Cover for a satellite receiver on a drone's mast: it must keep rain off and let the signal through from the whole sky.

Take the seam with the tray below as z = 0.
- The tray is 80 mm across. From its edge a tongue rises 1.5 mm. Its outer face starts 0.95 mm in from the tray's skin and leans inward, by 0.55 mm at the top. Your rim goes over it and is glued.
- The receiver, 56 mm across, stands in the tray and reaches z = 6.8. Leave at least 3 mm of air over it.

Nothing limits you above. The load is only rotor wash and handling. The cap stays outdoors for years and must match the red of the body. Make 600 a year.

Metal would blind the receiver, so the cap is plastic: ASA, moulded and painted, which holds up in sunlight.

It is a shallow shell with a nearly even wall, 1.8 mm on top and 1.7 mm in the arc. The top is flat over 54 mm and falls to the 80 mm rim in an arc of 22 mm radius, so water runs off and the part leaves the mould straight. The top is at z = 14; inside, that leaves 5.4 mm of air over the receiver.

At the rim the inner part of the wall is cut back by 1.6 mm. The remaining 0.85 mm lap comes down outside the tray's tongue with 0.1 mm for glue. Rain has to climb the step to get in, and the step also centres the cap while the glue sets.

CAD program (CadQuery, mm):

```python
"""Mast cap, upright. The seam, z = 0 in the brief, lies at z = 125 here."""

import cadquery as cq

SEAM_H, SEAM_GAP = 1.5, 0.1  # stepped seam between moulded halves
STEM_WALL = 1.8
CAP_D, CAP_FLAT_D, CAP_FLANK, CAP_SEAM_Z, CAP_TOP = 80, 54, 22, 125, 139


def cap_body(depth=0):
    """Cap above the seam, so far under its skin."""
    return (
        cq.Workplane("XZ")
        .moveTo(0, CAP_SEAM_Z)
        .lineTo(CAP_D / 2 - depth, CAP_SEAM_Z)
        .radiusArc((CAP_FLAT_D / 2, CAP_TOP - depth), depth - CAP_FLANK)
        .lineTo(0, CAP_TOP - depth)
        .close()
        .revolve(360, (0, 0, 0), (0, 1, 0))
    )


seam_step = cap_body((STEM_WALL - SEAM_GAP) / 2).intersect(
    cq.Workplane("XY", origin=(0, 0, CAP_SEAM_Z))
    .rect(2 * CAP_D, 2 * CAP_D)
    .extrude(SEAM_H + SEAM_GAP)
)

cap = cap_body().cut(cap_body(STEM_WALL)).cut(seam_step)

result = cap
```
